Where the roller chain beside our robot's rail begins, its links lie loose, so that a sprocket tooth landing on a roller pushes the chain down instead of jamming. We need the soft bed under those links. It sits in a pocket in a steel bar, 16 mm deep, 31.9 wide and 349 long at the outer wall. The pocket is open along its inner side and at the far end; its closed outer corner has a 6.5 radius. Three 10 mm posts stand 101.6, 203.2 and 304.8 from the closed end, 26.2 from the outer wall. Fourteen chain tabs, each 11 × 17 mm with a 4.5 hole, lie over the pocket at 25.4 pitch, the first 12.7 from the closed end, and all begin 14.1 from the outer wall. Hold them up level with the rim, but let them sink 9 mm. Four tabs together should bear about 300 N at 5 mm. That load comes from the sprocket on the chain's rollers, 8.7 from the outer wall; the chain's plates run 2.75 above the rim there, and sink into the pocket too. It's damp and dusty. We need 80 a year, half for mirrored bars.

Less their holes, four tabs have 4 × (11 × 17 − 16) = 684 mm² of contact, so 300 N means 0.44 MPa at about a third of squeeze. Microcellular polyurethane does that; soft packing foam would bottom out. It must be polyether-based, as the polyester kind breaks down in the damp.

That sum takes the tabs as sinking level, which they can't do. The sprocket presses 8.7 mm from the outer wall and the tabs begin at 14.1, so the chain leans outward and its plates take a share that the sum doesn't give. Before the foam's grade is ordered, a pad in its bar must be hung under a piece of the rail, whose flange keeps the tabs' inner ends down, and loaded with 300 N through the rollers of a real piece of chain with four tabs. If the rollers sink much more or less than 5 mm, the grade must change; the pad's size can stay. Pressed on to 9 mm, the leaning chain must not catch on the outer wall, which its pins clear by only 0.45 mm; if it does, the bar's pocket must be widened there. The pad is 17 mm thick in a 16 mm pocket. That millimetre of preload holds the tabs up and closes the pocket to dust. With the tabs 9 mm down it is squeezed 10 mm of 17, which this foam survives.

It is laser-cut from sheet, 31 × 348 mm, so it lies against the outer wall and the closed end. The corners have the pocket's 6.5 radius. Three slots, 10 mm wide and open to the inner edge, go round the posts. Both faces are alike, so the same pad turned over fits the mirrored bar.

The part in build123d (millimetres):

```python
"""Start pad. Microcellular polyurethane, 0.4 MPa at 30%; it holds the loose tabs up against the flange and keeps dust out of its seat. Turned over, it serves the other side.

The origin is the pad's middle; the pocket's outer wall is at +x and its closed end at +y."""

from build123d import *

CHAIN_PITCH = 12.7
TAB_HOLE_X = 26
CHAIN_LINKS = range(-54, 67)  # numbers of the chain's outer links, each with a tab
GUIDE_BAR_MIDDLE, GUIDE_BAR_LINKS = -44, (-40, -35)  # the links whose screws hold the guide bars too
START_POSTS, START_POST_D = (-52.5, -48.5, -44.5), 10  # ahead of them a bar hangs on three posts, which stand between the loose tabs
GUIDE_BAR_OUT = 55.2
START_LINKS = range(CHAIN_LINKS.start, GUIDE_BAR_LINKS[0])
START_PAD = (31, 348, 17)
START_WALL = 3
START_CORNER = 6.5
START_END = 2 * CHAIN_PITCH * (START_LINKS.stop - 0.5 - GUIDE_BAR_MIDDLE)  # where the pad's seat ends, from the bar's middle
START_PAD_X = GUIDE_BAR_OUT - START_WALL - START_PAD[0] / 2
START_PAD_Y = START_END - START_PAD[1] / 2


def along_bar(link):
    """How far a link lies from the guide bar's middle."""
    return 2 * CHAIN_PITCH * (link - GUIDE_BAR_MIDDLE)


with BuildPart() as pad:
    with BuildSketch():
        RectangleRounded(*START_PAD[:2], START_CORNER)
        with Locations(*[(TAB_HOLE_X - START_PAD_X, along_bar(n) - START_PAD_Y) for n in START_POSTS]):
            Circle(START_POST_D / 2, mode=Mode.SUBTRACT)
            Rectangle(START_POST_D, START_POST_D, align=(Align.MAX, Align.CENTER), mode=Mode.SUBTRACT)
    extrude(amount=START_PAD[2] / 2, both=True)

result = pad.part
```
